- Job: the bed for a moving cable chain along the side of a flatbed router, and for the cables behind the chain's fixed end.
- Datum: x from the bed's front end, y outward from the base's side panel, z up from the bed's surface.
- The panel has five M6 threads at z -48: x 180.5, 440.5, 700.5, 960.5 and 1220.5.
- The chain is 110 wide, centred on y 69. Its end bracket needs two M5 threads from above at x 693, y 31 and 107.
- From x 718 to 1305 a sheet cover laps over the outer edge at y 130. It needs three M5 threads in an upright face there: x 748, 1011 and 1274, z -17.
- Chain and cables weigh under 10 kg; the chain rolls at up to 254 mm/s.
- Chips and mist fall on it, and hands touch it.
- 150 a year.

The load is small, so the interfaces shape this piece. I fold it from 3 mm S235 as a channel with both flanges down. The bed then has no rim to hold chips or rub the chain.

The inner flange is 62 deep, because the panel's threads lie 48 down and the holes need metal below them. The outer one is 27 deep, enough for the cover's screws at 17, and it stiffens the free edge. At 130 the bed leaves 14 mm beside the chain on the panel's side and 6 on the outside.

An M5 thread would get fewer than four turns in 3 mm, so the five M5 points are 6.4 mm holes for self-clinching nuts. The five panel holes are 6.6, plain clearance for M6. Laser cutting and two folds suit 150 a year without a press tool. Bends have 4.5 mm inside radius. Powder coat keeps the mist off, and the flange edges are broken for the hands.

CAD program (build123d, mm):

```python
"""Chain tray. x and z are as in the brief, but outward from the panel is -y here."""

from typing import NamedTuple
from build123d import *

CUT = Mode.SUBTRACT
BASED = (Align.CENTER, Align.CENTER, Align.MIN)
BOTH = (-1, 1)
BUTTON = "ISO7380"
SUNK = "ISO10642"
CLEARANCE = {3: 3.4, 4: 4.5, 5: 5.5, 6: 6.6, 8: 9, 10: 11}
COUNTERBORE = {4: 7.5, 5: 9.5, 6: 11, 8: 14}
CLINCH = {4: (5.4, 7.9, 2), 5: (6.4, 8.7, 2), 6: (8.7, 11, 4)}  # self-clinching nuts: hole, outside, height
TURNED_TO = {"+x": (0, 90, 0), "-x": (0, -90, 0), "+y": (-90, 0, 0), "-y": (90, 0, 0), "+z": (0, 0, 0), "-z": (180, 0, 0)}


def facing(axis, points):
    """A place at each point, with its z along that axis."""
    return [Location(p, TURNED_TO[axis]) for p in points]


def within(datums, places):
    return [datum * place for datum in datums for place in places]


def spaced(count, pitch, middle=0):
    return [middle + (k - (count - 1) / 2) * pitch for k in range(count)]


class Bolts(NamedTuple):
    """A set of like screws: each place is under a head, and grip is the length that passes free."""
    kind: str
    d: int
    length: float
    grip: float
    places: list

    def seen_from(self, datum):
        return self._replace(places=within([datum.inverse()], self.places))

    def laid_on(self, *datums):
        return self._replace(places=within(datums, self.places))

    def behind(self, t):
        """The places of their nuts, on the back of a wall of that thickness."""
        return [place * Pos(0, 0, -self.grip - t) * Rot(180, 0, 0) for place in self.places]


def bolts(kind, d, length, grip, axis, points):
    return Bolts(kind, d, length, grip, facing(axis, points))


TABLE_W = 1680
DECK_Z = 850
EDGE = TABLE_W / 2
GANTRY_X = 906
CARRIAGE_Y = -533
PROFILE_W = 47
TUBE = 80
PAD_T = 8
LEG_X = (255, 1446)
LEG_Y = EDGE - PROFILE_W - PAD_T - TUBE / 2
BASE_X, BASE_SIDE = sum(LEG_X) / 2, LEG_Y + TUBE / 2
PANEL_T = 3
TRAY_X, TRAY_Z, TRAY_W, TRAY_T, TRAY_FLANGES = (150, 1455), 415, 130, 3, (62, 27)
TRAY_AT = Pos(TRAY_X[0], -BASE_SIDE - PANEL_T, TRAY_Z)
TRAY_BOLTS = bolts(BUTTON, 6, 10, TRAY_T, "-y", [(x - TRAY_X[0], -TRAY_T, -48) for x in spaced(5, 260, BASE_X)])
DUCT_X = 868 - TRAY_X[0]
DUCT_T = 2
DUCT_BOLTS = bolts(BUTTON, 5, 8, DUCT_T, "-y", [(DUCT_X + x, -TRAY_W - DUCT_T, -17) for x in (30, 293, 556)])
BOARD_T = 18
SKIN_T = 14
WORK_Z = DECK_Z + 2 * BOARD_T + SKIN_T
CLEAR_HEIGHT = 150
UP_W = 200
UP_TOP = WORK_Z + CLEAR_HEIGHT - DECK_Z
BEAM_AT = Pos(GANTRY_X - UP_W / 2, 0, DECK_Z + UP_TOP)
LAND = 155
PLATE_W = 228
LANE_X = 173
SIDE_T = 4
SIDE_Y = PLATE_W / 2 + SIDE_T


class Chain(NamedTuple):
    """A chain leaves its datum along x, bends up and back, and ends at (reach + way x the axis' position, rise)."""
    name: str
    datum: Location
    links: int
    pitch: float
    height: float
    width: float
    wall: float
    bend: float
    reach: float
    way: int
    rise: float


ANCHOR_L = 65
ANCHOR_FLOOR = 3
X_CHAIN = Chain("X", Pos(800, -857, TRAY_Z + 27.5) * Rot(0, 0, 180), 21, 62, 55, 110, 8, 42, 30, -1, 220)
Y_CHAIN = Chain("Y", BEAM_AT * Pos(LANE_X, 150, LAND + 14) * Rot(0, 0, 90), 28, 56, 28, 50, 5, 33, CARRIAGE_Y + SIDE_Y + ANCHOR_L + 12 - 150, 1, 233)
FIXED_ANCHORS = {c.name: c.datum for c in (X_CHAIN, Y_CHAIN)}


def anchor_bolts(chain, moving):
    s = 1 if moving else -1
    return bolts(BUTTON, 5, 8, ANCHOR_FLOOR, "-z" if moving else "+z", [(s * (ANCHOR_L - 22), j * (chain.width / 2 - chain.wall - 9), s * (chain.height / 2 - ANCHOR_FLOOR)) for j in BOTH])


def rounds(places, d, start, end, mode=Mode.ADD):
    """A cylinder at each place, between two values of its z."""
    with Locations(*[place * Pos(0, 0, min(start, end)) for place in places]):
        Cylinder(d / 2, abs(end - start), align=BASED, mode=mode)


def holes(places, d, start, end):
    rounds(places, d, start, end, CUT)


def lead_in(places, d, z, size=0.5):
    """The chamfer at the mouth of a bore that opens toward +z."""
    with Locations(*[place * Pos(0, 0, z - size) for place in places]):
        Cone(d / 2, d / 2 + size, size, align=BASED, mode=CUT)


def clear(screws, sunk=0):
    """Clearance holes, counterbored where the heads lie that far under the face."""
    holes(screws.places, CLEARANCE[screws.d], -screws.grip, 0)
    if sunk:
        holes(screws.places, COUNTERBORE[screws.d], 0, sunk)
    if screws.kind == SUNK:
        lead_in(screws.places, CLEARANCE[screws.d], 0, (2.24 * screws.d + 0.2 - CLEARANCE[screws.d]) / 2)


def clinch(screws, t):
    """Holes for self-clinching nuts, where a sheet is too thin to tap."""
    holes(screws.places, CLINCH[screws.d][0], -screws.grip - t, -screws.grip)


def outline(points, radius=0):
    """A closed outline with its corners rounded where a radius is given; a third figure gives a corner its own radius."""
    with BuildSketch(mode=Mode.PRIVATE) as sketch:
        Polygon(*[p[:2] for p in points], align=None)
        for p in points:
            if r := p[2] if len(p) > 2 else radius:
                fillet(sketch.vertices().sort_by_distance((p[0], p[1], 0))[0], r)
    return sketch.sketch


def folded(points, t):
    """The section of a sheet whose right-hand face runs through the points, bent at an inside radius of one thickness and a half."""
    ways = [(Vector(b) - Vector(a)).normalized() for a, b in zip(points, points[1:])]
    near, far = [], []
    for p, a, b in zip(points, ways[:1] + ways, ways + ways[-1:]):
        turn = a.cross(b).Z
        q = Vector(p) + Vector(-a.Y - b.Y, a.X + b.X) * (t / (1 + a.dot(b)))
        near.append((*p, 0 if abs(turn) < 1e-9 else 2.5 * t if turn > 0 else 1.5 * t))
        far.append((q.X, q.Y, 0 if abs(turn) < 1e-9 else 1.5 * t if turn > 0 else 2.5 * t))
    return outline(near + far[::-1])


def across(axis, sketch, start, end, mode=Mode.ADD):
    """Extrudes a sketch between two values of an axis. Across x it is drawn in (y, z), across y in (x, z)."""
    plane = {"x": Plane.YZ.offset(min(start, end)), "y": Plane.XZ.offset(-max(start, end)), "z": Plane.XY.offset(min(start, end))}[axis]
    extrude(plane * sketch, abs(end - start), dir=plane.z_dir, mode=mode)


with BuildPart() as tray:
    across("x", folded([(0, -TRAY_FLANGES[0]), (0, 0), (-TRAY_W, 0), (-TRAY_W, -TRAY_FLANGES[1])], TRAY_T), 0, TRAY_X[1] - TRAY_X[0])
    clear(TRAY_BOLTS)
    clinch(DUCT_BOLTS, TRAY_T)
    clinch(anchor_bolts(X_CHAIN, False).laid_on(FIXED_ANCHORS["X"]).seen_from(TRAY_AT), TRAY_T)

result = tray.part
```
